At the gear end of a drum motor, one fixed part joins the support shaft to the gear housing and holds the planets' pins. The datum is its face towards the housing; distances run outward.

- The housing offers three posts, 11.2 mm across with M5 threads, on a 21.5 mm radius at 60°, 180° and 300°.
- Three 5 mm planet pins stand at 0°, 120° and 240° on a 20.625 mm radius. They must be held tight here; their far ends rest in the housing, 18.5 mm away.
- The shaft has a 19.97 mm seat, 24 mm long, ending level with the datum. A 22 mm shoulder follows it, and a 5 mm cross pin sits at 15 mm.
- A toothed ring, 63.7 mm inside, turns round it. At assembly the ring's teeth, 58.25 mm across their tips, pass over this part from its outer end.
- The shaft brings 33 N·m of bending and up to 9.4 N·m of torque.
- Surroundings: warm oil.
- 10,000 a year.

Bending is the main load, so the shaft needs a long grip and the posts a stiff flange. Die-cast A380 gives both in one piece, with the seat turned and the pin holes reamed.

The hub is 24 mm long, the full length of the shaft's seat, and 30 mm across, leaving 5 mm of wall round the 20 mm bore. A cross hole takes the 5 mm pin, which carries the torque. Retaining compound fills the seat's 0.03 mm play, so that the shaft can't rock in the hub.

The flange is a disc 56 mm across and 6 mm thick. It covers the posts, which reach 27.1 mm radius, and stays 3.9 mm inside the turning ring. The ring's teeth pass it at assembly with 1.1 mm to spare all round. Its screw holes are 5.5 mm, loose on M5, so the reamed pin holes can set the position.

The planet pins press into 4.97 mm holes through the disc. The 33 N·m adds about 33,000 / (1.5 × 21.5) = 1,020 N to the worst screw, which an M5 holds.

The part in FreeCAD (millimetres):

```python
"""Pin plate. The second stage's fixed carrier; z = 0 is the face on the posts, and outward is -z."""

import FreeCAD as App
import Part
from FreeCAD import Vector

SEAT_D = 20
SEAT_L = 24
HUB_D = 30
CROSS_PIN_D = 5
CROSS_PIN_IN = 9
SUN_2 = (1.25, 18, 0, 0.16)
PLANET_2 = (1.25, 15, 0, 0)
ORBIT_2 = SUN_2[0] * (SUN_2[1] + PLANET_2[1]) / 2
PIN_D = 5
PIN_2_FIT = 0.03
POST_R = 21.5
PLATE_D = 56
PLATE_T = 6
THIRDS = (0, 120, 240)  # planet pins
BETWEEN = (60, 180, 300)  # posts


def round_about(radius, angles, z=0):
    return [App.Rotation(Vector(0, 0, 1), angle).multVec(Vector(radius, 0, z)) for angle in angles]


drilled = True

plate = Part.makeCylinder(PLATE_D / 2, PLATE_T, Vector(0, 0, -PLATE_T))
hub_top_r = HUB_D / 2 + 0.4
hub = Part.makeCone(HUB_D / 2, hub_top_r, SEAT_L - PLATE_T, Vector(0, 0, -SEAT_L))
plate = plate.fuse(hub)
root = [e for e in plate.Edges
        if isinstance(e.Curve, Part.Circle) and abs(e.Curve.Radius - hub_top_r) < 1e-4]
plate = plate.makeFillet(1, root)
plate = plate.cut(Part.makeCylinder(SEAT_D / 2, SEAT_L + 2, Vector(0, 0, -SEAT_L - 1)))

if drilled:
    holes = [Part.makeCylinder(2.75, 3 * PLATE_T, p)
             for p in round_about(POST_R, BETWEEN, -2 * PLATE_T)]
    holes += [Part.makeCylinder((PIN_D - PIN_2_FIT) / 2, 3 * PLATE_T, p)
              for p in round_about(ORBIT_2, THIRDS, -2 * PLATE_T)]
    holes.append(Part.makeCylinder(CROSS_PIN_D / 2, 2 * HUB_D,
                                   Vector(-HUB_D, 0, CROSS_PIN_IN - SEAT_L), Vector(1, 0, 0)))
    for hole in holes:
        plate = plate.cut(hole)

result = plate
Part.show(result)
```
